- Closes the rear of a three-sided base frame under a chest, and holds the tops of two foot braces. Unseen.
- Datum: the middle of the case's rear face, level with the chest's underside; x across, y forward.
- The frame's side lengths have inner edges at x ±410.
- The chest's bottom panel lies above, from y 15 forward, and must be fixed to this part.
- The braces' tops are 30 mm below the chest. Each is 22 mm thick, centred on y 25, and runs from x 320 to 470 on either hand.
- Load: when the armoire is pushed, each rear foot takes 200 N sideways at floor level, 72 mm below the braces' tops.
- One for each armoire, 400 a year.

This is a plain cherry bar, 819 × 70 × 30 mm, with its grain along the length. The thickness fills the space between chest and braces. The length leaves 0.5 mm at each end, so it drops between the side lengths without forcing them apart.

The 70 mm width serves the screws from the chest's bottom panel. They stand on the bar's centre line at x ±260, which puts them 20 mm inside the panel's rear edge and gives them 35 mm of wood on both sides. Their pilots are 2.8 mm wide and 25 mm deep.

In the underside, two 8 mm dowel holes at x ±370, y 25 take the braces, nearly 40 mm from the bar's ends. The bar is sawn and then drilled in a jig.

The model, in OpenSCAD:

```openscad
/*
Base rear rail.

The origin is the middle of the bar's underside, 35 mm forward of the brief's datum and 30 mm below it.
Here y runs to the rear, against the brief's y, and z runs up.
*/

$fn = 96;

WIDTH = 960;
LARGE_PILOT = 2.8;
FRAME_PILOT_DEPTH = 25;
DOWEL_HOLE = 8;
DOWEL_DEPTH = 17;
FRONT_SCREWS = [for (x = [-260, 260]) [x, 20]];  // only x is used here: the rear screws stand in line with the panel's front ones
BASE_THICK = 30;
INSET = 70;
REAR_RAIL_L = WIDTH - 2 * INSET - 1;
FOOT_T = 38;
FOOT_OUT = 28;
BRACE_IN = 25;
BRACE_DOWEL = 100;
eps = 0.01;

function rear_rail_dowels() =
    let (x = WIDTH / 2 + FOOT_OUT - FOOT_T - BRACE_DOWEL)
    [for (s = [1, -1]) [s * x, INSET / 2 - BRACE_IN]];

module dowel_holes() {
    for (p = rear_rail_dowels())
        translate([p[0], p[1], -eps])
            cylinder(d = DOWEL_HOLE, h = DOWEL_DEPTH + eps);
}

module rail() {
    difference() {
        translate([-REAR_RAIL_L / 2, -INSET / 2, 0])
            cube([REAR_RAIL_L, INSET, BASE_THICK]);
        for (p = FRONT_SCREWS)
            translate([p[0], 0, BASE_THICK - FRAME_PILOT_DEPTH])
                cylinder(d = LARGE_PILOT, h = FRAME_PILOT_DEPTH + eps);
        dowel_holes();
    }
}

rail();
```
